- Joins one end of a robot's upper-arm tube to a joint housing.
- Datum: the floor of the housing's port, a recess 111 mm across and 6 mm deep.
- In the floor are ten M4 threads on a 100 mm circle, every 30° but for 0° and 180°. At 0° a radial M2.5 locating screw enters 2.7 mm above the floor.
- Tube: aluminium, 88 mm outside, starting 12.5 mm above the floor. Its bore is 81 mm for the first 26 mm.
- A cover slides along the tube over the joint. It has 111.5 mm inside, up to 12.5 mm above the floor.
- Four wires pass through the middle.
- Bending: up to 345 N m in an emergency stop.
- The housing must come off the tube with hand tools.
- Two per robot, 2,000 a year.

The housing must come off, but the tube need not, so this piece is screwed to one and bonded into the other. It is turned from 6061-T6, like the tube.

The rim is 110.88 mm across and centres in the port. Ten M4 screws sit in 8 mm counterbores, 4.2 mm deep. These start 2 mm outside the tube, so a key reaches them along it. In an emergency stop the most loaded screw takes 345 × 0.866 / (4 × 0.05) = 1.5 kN.

The plug is 80.9 mm across, for a 0.05 mm glue line, and 25 mm long. The glue then sees about 345,000 / (π × 40.5² × 25) = 2.7 MPa. Four 4 mm dowel holes, 12 mm from the tube's end, fix its angle and back up the bond.

A 74 mm bore leaves the plug a wall of 3.45 mm and the wires plenty of room.

CAD program (CadQuery, mm):

```python
"""Tube flange."""

import math
import cadquery as cq

PITCH = {2: 0.4, 2.5: 0.45, 3: 0.5, 4: 0.7, 6: 1}
CLEARANCE = {2: 2.4, 2.5: 2.9, 3: 3.4, 4: 4.5, 8: 9}
COUNTERBORE = {2.5: 5, 3: 6, 4: 8}
COUPLING_SLIP = 0.06
BOND = 0.05  # glue line
LEAD = 0.4  # lead-in chamfer
COUPLING_ANGLES = [a for a in range(30, 360, 30) if a != 180]
LOCATOR_SEAT = 1.2


class LARGE:
    """Base, shoulder and elbow."""
    # coupling
    m, recess_r, bolt_r = 4, 55.5, 50
    locator, locator_length = 2.5, 6


UPPER_TUBE_R, UPPER_WALL, TUBE_SKIM = 44, 4, 0.5
TUBE_FLANGE = 12.5
FLANGE_PLUG = 25
FLANGE_BORE_R = 37
FLANGE_SUNK = 4.2
LINK_PIN, LINK_PIN_AT = 4, 12  # dowels through each bonded tube end, so far from it
UPPER_PIN, UPPER_PIN_ANGLES = 8, (45, 135, 225, 315)
UPPER_SEAT_R = UPPER_TUBE_R - UPPER_WALL + TUBE_SKIM


def tan(degrees):
    return math.tan(math.radians(degrees))


def polar(r, angle):
    return r * math.cos(math.radians(angle)), r * math.sin(math.radians(angle))


def drill_depth(m, thread):
    return thread + 2 * PITCH[m]


def thread_depth(m, reach):
    """Thread for a screw that reaches so far in."""
    return reach + 2 * PITCH[m]


def locator_hole(s, r):
    """The blind tapped hole of the radial locating screw, in from radius r."""
    thread = thread_depth(s.locator, s.locator_length - LOCATOR_SEAT)
    core, deep = (s.locator - PITCH[s.locator]) / 2, drill_depth(s.locator, thread)
    return (
        cq.Workplane("XZ", origin=(r, 0, s.locator + 0.2))
        .polyline([(0, 0), (0, s.locator / 2), (-thread, s.locator / 2), (-thread, core), (-deep, core), (-deep - core * tan(20), 0)])
        .close()
        .revolve(360, (0, 0, 0), (1, 0, 0))
    )


def link_pin(r, angle, z):
    """They clock the link's ends, and are reamed through tube and plug in the bonding jig."""
    return (
        cq.Workplane("YZ", origin=(r, 0, z))
        .circle(LINK_PIN / 2)
        .extrude(-UPPER_PIN)
        .rotate((0, 0, 0), (0, 0, 1), angle)
    )


s, plug = LARGE, UPPER_SEAT_R - BOND
flange = (
    cq.Workplane("XY")
    .circle(s.recess_r - COUPLING_SLIP)
    .extrude(TUBE_FLANGE)
    .edges("%CIRCLE")
    .chamfer(LEAD)
    .faces(">Z")
    .workplane()
    .circle(plug)
    .extrude(FLANGE_PLUG)
    .faces(">Z")
    .edges()
    .chamfer(0.8)
    .faces(">Z")
    .workplane()
    .hole(2 * FLANGE_BORE_R)
    .edges(cq.selectors.RadiusNthSelector(0))
    .chamfer(1)
)
flange = (
    flange.copyWorkplane(cq.Workplane("XY", origin=(0, 0, TUBE_FLANGE)))
    .pushPoints([polar(s.bolt_r, a) for a in COUPLING_ANGLES])
    .cboreHole(CLEARANCE[s.m], COUNTERBORE[s.m], FLANGE_SUNK)
)
flange = flange.cut(locator_hole(s, s.recess_r))
for angle in UPPER_PIN_ANGLES:
    flange = flange.cut(link_pin(UPPER_TUBE_R, angle, TUBE_FLANGE + LINK_PIN_AT))

result = flange
```
